This is the front half of the left main beam in a router bed. It carries one side of a travelling gantry and the table's edge. Datum: the bed's centre plane for x (outward positive), the mid-length joint for y, the floor for z.

- It runs from y = 0, where the rear half meets it, to the end beam at y = 3200.
- Legs with tops at z = 515 stand at y = 0, 1598 and 3196, from x = 1350 to 1550.
- The table lies on it at z = 715. Its M6 screws are at x = 1511, y = 190, 780, 820, 1410, 2000, 2040 and 2630.
- An edge strip takes M5 screws at x = 1554, from y = 175 every 590 to 3125.
- Ten cross members, 80 wide and 100 high with their tops at z = 715, are welded to it. They end at x = 1380 and are centred on y = 190, 515, 800, 1085, 1410, 1735, 2020, 2305, 2630 and 2955.
- Rail bars attach to a flat outer face at x = 1580; the rail's axis is at x = 1612.
- The gantry puts up to 3,000 N on the rail.

One per machine, 40 a year.

The load sits outside the beam, so it twists as well as bends. A closed tube handles both; an open channel of the same weight would twist far more. The height from leg to table is 200 mm, so I take 200 x 200 x 8 tube in S235, sawn to 3,200 mm.

Between legs 1,598 mm apart, 3,000 N bends it FL³/48EI = 0.03 mm. The rail is 132 mm from the tube's axis, and the twist from that adds less than 0.01 mm.

With its outer face at 1580, the tube reaches in to 1380 and overlaps the legs by 170 mm. Its flat sides take the rail bars outside and the cross members inside.

The seven M6 and six M5 holes are tapped into the 8 mm top wall, so no nuts are needed inside. The M5 row is 26 mm from the edge, clear of the 16 mm corner radius. All are drilled after welding, which would otherwise pull them out of line.

That leaves the weld without a vent: the rear half and the end beams close the tube, and the hot air would blow out through the last weld. So a 7 mm hole goes through the underside at x = 1480, y = 800, and is drilled before welding. It serves the rear half too, as the tubes are open to each other at the joint. Bending stresses the wall there by only 3 MPa, so the hole does no harm.

CAD program (build123d, mm):

```python
"""Side beam left front.

The origin is the middle of the tube, at x = 1480, y = 1600, z = 615 from the brief's datum. Here x runs inward, so the outer face is at x = -100.
"""

from build123d import *

UP, DOWN = (0, 0, 1), (0, 0, -1)
CUT = Mode.SUBTRACT
BED_L = 6600
BED_HALF = 1580
SIDE_TUBE = (200, 200, 8)
END_TUBE = (100, 200, 6)
SIDE_BEAM_L = BED_L / 2 - END_TUBE[0]  # two lengths, butt-welded over the middle leg
SIDE_BEAM_X = BED_HALF - SIDE_TUBE[0] / 2
VENT_D, VENT_Y = 7, 800 - SIDE_BEAM_L / 2  # midway between two legs
PANEL_W = 1525
PANEL_L = 1220
TABLE_START = 440
PANEL_YS = [TABLE_START + k * PANEL_L for k in range(5)]
BORDER_X, BORDER_Y = 14, 20
OUTER_SCREWS = [(PANEL_W - BORDER_X, y) for y in (BORDER_Y, PANEL_L / 2, PANEL_L - BORDER_Y)]
STRIP_X, STRIP_SLOT = PANEL_W + 2, 27
STRIP_L = BED_L / 2  # two lengths a side
STRIP_HOLES = [k * 590 for k in (-2.5, -1.5, -0.5, 0.5, 1.5, 2.5)]


def on(way, level, points):
    """Places on the face that looks along way at that level; points give the two other coordinates in x, y, z order."""
    k = [abs(v) for v in way].index(1)
    return [Plane((*p[:k], level, *p[k:]), z_dir=way).location for p in points]


def drill(places, d, depth):
    with Locations(places):
        Cylinder(d / 2, depth, align=(Align.CENTER, Align.CENTER, Align.MAX), mode=CUT)


def box_tube(plane, section, length):
    w, h, wall = section
    with BuildSketch(plane) as outline:
        RectangleRounded(w, h, 2 * wall)
        RectangleRounded(w - 2 * wall, h - 2 * wall, wall, mode=CUT)
    extrude(outline.sketch, length / 2, both=True)


side = -1
end = 1

middle = (BED_L + end * SIDE_BEAM_L) / 2
screws = [(x, y0 + y) for y0 in PANEL_YS for x, y in OUTER_SCREWS]
screws += [(STRIP_X + STRIP_SLOT, (BED_L + end * STRIP_L) / 2 + y) for y in STRIP_HOLES]
holes = [(side * (x - SIDE_BEAM_X), y - middle) for x, y in screws if abs(y - middle) < SIDE_BEAM_L / 2]
with BuildPart() as p:
    box_tube(Plane.XZ, SIDE_TUBE, SIDE_BEAM_L)
    drill(on(UP, SIDE_TUBE[1] / 2, holes[:-len(STRIP_HOLES)]), 6, SIDE_TUBE[2])
    drill(on(UP, SIDE_TUBE[1] / 2, holes[-len(STRIP_HOLES):]), 5, SIDE_TUBE[2])
    drill(on(DOWN, -SIDE_TUBE[1] / 2, [(0, VENT_Y)]), VENT_D, SIDE_TUBE[2])  # weld vent, drilled before welding

result = p.part
```
